A transmitter of about 0.6 kg hangs from the pilot's neck by a strap. Design the eye on its front that the strap clips to; 2,000 a year.

The eye stands on a raised plastic strip about 15 mm wide; that surface is the datum. An M3 screw comes through the strip from inside the case and projects 4.5 mm. The strap ends in a snap hook of 3.5 mm wire whose gate opens 4 mm. The hook must swing freely and not catch on the case.

Allow for a jerk of five times the weight, 30 N, in any direction. Hands and sleeves brush past it all day, and sweat reaches it.

The hook decides the shape here and strength hardly matters. The eye is turned from free-cutting brass, then milled, tumbled, and chromed against sweat.

The foot is a 9 mm cylinder, well inside the 15 mm strip. Its M3 thread is 5.5 mm deep, so the screw's 4.5 mm tightens before it bottoms. Pulled sideways at the hole, 30 N × 10.5 mm puts about 70 N on the screw, which an M3 carries easily.

From 7.5 mm up, the eye is milled to a plate 3 mm thick, so the hook's gate passes over it. The plate is 7.8 mm wide and stands inside the foot's rounded rim; one as wide as the foot would break that rim. The 4.5 mm hole leaves 1 mm for the wire to swing. Its centre is 10.5 mm up, which keeps the hook off the case and leaves 1 mm of brass above the tapping drill's point.

Beside the hole, 2 × 1.65 × 3 mm of brass carries 30 N at about 3 MPa. The top corners are rounded 3 mm for hands and sleeves, but that alone would leave sharp edges along the crown, the sides and the shoulders, and at the hole's rims. All of these have a radius of 0.3 mm, tumbled after milling and before chroming.

CAD program (CadQuery, mm):

```python
"""Strap eye."""

import math
import cadquery as cq

UP = (True, True, False)
EYE_D = 9
EYE_H = 15
EYE_CROWN_R = 3
EYE_EDGE_R = 0.3  # tumbled after milling and before chroming
EYE_HOLE_D = 4.5
EYE_HOLE_Z = 10.5
EYE_T, EYE_SHOULDER = 3, 7.5  # thin enough for a strap's snap hook
EYE_W = 7.8  # stands inside the foot's rounded rim
EYE_TAP_H, EYE_DRILL_H = 5.5, 6.5


def tan(angle):
    return math.tan(math.radians(angle))


def turned(profile):
    """A solid of revolution about z from its (radius, z) corners."""
    return cq.Workplane("XZ").polyline(profile).close().revolve(360, (0, 0, 0), (0, 1, 0))


def tapped(d, drill_d, thread_h, drill_h):
    """A blind thread that rises from z = 0, with the drilled hole beyond it."""
    return turned([(0, 0), (d / 2, 0), (d / 2, thread_h), (drill_d / 2, thread_h), (drill_d / 2, drill_h), (0, drill_h + drill_d / 2 / tan(59))])


head = (
    cq.Workplane("XY")
    .box(EYE_W, EYE_T, EYE_H, centered=UP)
    .edges("|Y and >Z")
    .fillet(EYE_CROWN_R)
    .cut(cq.Workplane("XZ").center(0, EYE_HOLE_Z).circle(EYE_HOLE_D / 2).extrude(EYE_D, both=True))
    .faces("|Y")
    .edges("not <Z")
    .fillet(EYE_EDGE_R)  # all but the lowest, which the foot swallows
)

eye = (
    cq.Workplane("XY")
    .circle(EYE_D / 2)
    .extrude(EYE_SHOULDER)
    .faces(">Z")
    .edges()
    .fillet(EYE_EDGE_R)
    .union(head)
    .cut(tapped(3, 2.5, EYE_TAP_H, EYE_DRILL_H))
)

result = eye
```
